A drone drops its load by drawing a steel pin out of the load's ring. Wanted: the body that guides the pin and holds its servo.

Datum: the pin's axis (x), in the middle of the ring's place; z up.

- Pin: 6 mm, tip at x = 10 when shut, drawn back 15 mm. It must carry the load on both sides of the ring.
- Ring: 6 mm wire, entering from below.
- Two 10 mm rails run along y at x = ±34, z = 26. Leg brackets sit on them within y = ±28, from |x| = 26 outward, down to z = 16.
- The belly is at z = 34.
- Servo: body 40 × 20 mm centred at x = -52, z = 0; its ears seat at y = -11, with 2.9 mm tapping screws 48 × 10 mm apart, reaching 7 mm in.
- Load: 36 N, up to 90 N in a hard climb.
- Rain and ash. 60 a year.

Rails, pin and servo run in different directions, and only 60 are needed, so one printed PA12 piece replaces a bracket assembly and keeps the three aligned.

Two bars, 9 mm thick, hang on the rails just outside the brackets, with 0.3 mm of play. The brackets thus stop the cradle sliding along the rails. A 6 mm bridge joins the bars at z = 33, under the belly, and the fork hangs from it between the brackets.

The fork has an 8 mm gap for the 6 mm ring, open below. A guide 16 mm long holds the pin on one side and a 9 mm cheek takes its tip on the other. At 90 N each side carries about 45 N; on 4 mm of full pin in the cheek that is 1.9 MPa. As the pin draws back, the guide's face strips the ring off. The cheek's bore has a small lead-in for the returning tip.

The servo's wall is 7.5 mm thick, enough for its screws, and stays 2 mm below the brackets.

The model, in CadQuery:

```python
"""Release cradle. It hangs on both rails, astride the leg brackets. Its origin is on the pin's axis, in the middle of the fork."""

import cadquery as cq

PLASTIC_PLAY = 0.4
TAPPING_PILOT = 2.3
LEAD_IN = 0.5
BRACKET_W = 56
RAIL_X = 34
RAIL_Z = -72
RAIL_D = 10
RELEASE_Z = -98
FORK_GAP = 8
FORK_THROAT = 14
FORK_W = 14
GUIDE_L = 16
CHEEK_T = 9
LOAD_PIN_D = 6
LOAD_PIN_L = 40
LOAD_PIN_TIP = 10
LOAD_PIN_EYE = 4
CRANK_R = 12
LINK_L = 24
EYE_X = LOAD_PIN_TIP - LOAD_PIN_L + LOAD_PIN_EYE
SERVO_X = EYE_X - LINK_L - CRANK_R  # shut, crank and link lie in line, so the pin can't be pushed back
SERVO_CASE = (40, 38, 20)
SERVO_CASE_X = SERVO_X + 10
SERVO_EAR_Y = -11
SERVO_WALL_T = 7.5
SERVO_SCREWS = [(SERVO_CASE_X + x, z) for x in (-24, 24) for z in (-5, 5)]

rail, eye, bar_t = RAIL_Z - RELEASE_Z, RAIL_D / 2 + 2.2, 9
top, bar_y = rail + eye, BRACKET_W / 2 + 0.3

bar = (
    cq.Workplane("XZ", origin=(0, bar_y + bar_t, rail))
    .slot2D(2 * RAIL_X + 2 * eye, 2 * eye)
    .slot2D(RAIL_X + eye - 1, eye - 1)
    .pushPoints([(-RAIL_X, 0), (RAIL_X, 0)])
    .circle((RAIL_D + PLASTIC_PLAY) / 2)
    .extrude(bar_t)
)
bridge = cq.Workplane("XY", origin=(0, 0, top - 6)).box(22, 2 * bar_y, 6, centered=(True, True, False))

# Fork: the pin's guide and the far cheek carry the load, and the guide strips its ring off
guide, cheek = -FORK_GAP / 2 - GUIDE_L, FORK_GAP / 2 + CHEEK_T
fork = (
    cq.Workplane("YZ", origin=(guide, 0, 0))
    .moveTo(-FORK_W / 2, top)
    .lineTo(-FORK_W / 2, 0)
    .threePointArc((0, -FORK_W / 2), (FORK_W / 2, 0))
    .lineTo(FORK_W / 2, top)
    .close()
    .extrude(cheek - guide)
)

# Wall for the servo
end = SERVO_CASE_X - SERVO_CASE[0] / 2 - 10
wall_l = guide + GUIDE_L / 2 - end
wall = (
    cq.Workplane("XZ", origin=(0, SERVO_EAR_Y, 0))
    .moveTo(end + wall_l / 2, 0)
    .rect(wall_l, 2 * FORK_THROAT)
    .extrude(-SERVO_WALL_T)
    .edges("|Y")
    .fillet(4)
    .moveTo(SERVO_CASE_X, 0)
    .rect(SERVO_CASE[0] + 0.5, SERVO_CASE[2] + 0.5)
    .cutBlind(-SERVO_WALL_T)
    .pushPoints(SERVO_SCREWS)
    .circle(TAPPING_PILOT / 2)
    .cutBlind(-SERVO_WALL_T)
)

throat = cq.Workplane("XZ").slot2D(2 * FORK_THROAT, FORK_GAP, 90).extrude(FORK_W, both=True)
bore = LOAD_PIN_D + PLASTIC_PLAY
pin_hole = cq.Workplane("YZ", origin=(guide, 0, 0)).circle(bore / 2).extrude(cheek - guide)
lead_in = cq.Workplane(
    obj=cq.Solid.makeCone(
        bore / 2 + LEAD_IN, bore / 2, LEAD_IN, cq.Vector(FORK_GAP / 2, 0, 0), cq.Vector(1, 0, 0)
    )
)

result = (
    bridge.union(bar)
    .union(bar.mirror("XZ"))
    .union(fork)
    .union(wall)
    .cut(throat)
    .cut(pin_hole)
    .cut(lead_in)
)
```
